Design the nut that keeps the upper hi-hat cymbal on its clutch. It comes off by hand at every cymbal change, and must not work loose in between, however hard the player hits.

Measured up from the lower end of the clutch's steel stem: an M10 × 0.75 thread runs 10 mm, then a 2 mm relief leads to a shoulder, above which the stem is 12 mm across. A 7 mm pull rod passes through the stem. A felt ring, 27 mm outside, 12 mm bore and 14 mm thick, lies on your part, with the cymbal on top of it. The cymbal's hole is 12.7 mm.

The load comes from the return spring: if the cymbal is held while the rod lifts, the felt presses down on the nut with up to 150 N. It hangs in view under the cymbal, so it gets a bright finish. 20,000 a year.

To stay tight, the nut needs something hard to lock against; felt alone gives way. So its thread runs the full 12 mm, and its upper end meets the stem's shoulder, steel on steel.

The lower 9 mm form a 23 mm flange, knurled for the fingers. It supports the felt on a flat ring 5.1 mm wide and stays inside the felt's 27 mm edge, so metal doesn't reach past it toward the cymbal. The last 3 mm are a hub of 12 mm, the same as the stem, which centres the felt and carries the stem's outline down to the flange.

150 N is little for 10 mm of engaged M10 thread, so strength doesn't size it; grip and the felt do. It is turned from free-cutting steel 11SMnPb30, tapped and knurled, then chromed with the thread masked, so that it still runs freely by hand.

The model, in CadQuery:

```python
"""Bottom nut."""

import cadquery as cq

STEM_D = 12
BOTTOM_NUT_D = 23
BOTTOM_NUT_H = 9
TIP_D, TIP_L = 10, 12  # the bottom nut's thread ends at a shoulder, against which the nut locks

result = (
    cq.Workplane("XY")
    .circle(BOTTOM_NUT_D / 2)
    .extrude(BOTTOM_NUT_H)
    .faces(">Z")
    .edges()
    .chamfer(0.4)
    .faces(">Z")
    .workplane()
    .circle(STEM_D / 2)
    .extrude(TIP_L - BOTTOM_NUT_H)
    .faces(">Z")
    .workplane()
    .hole(TIP_D)
)
```
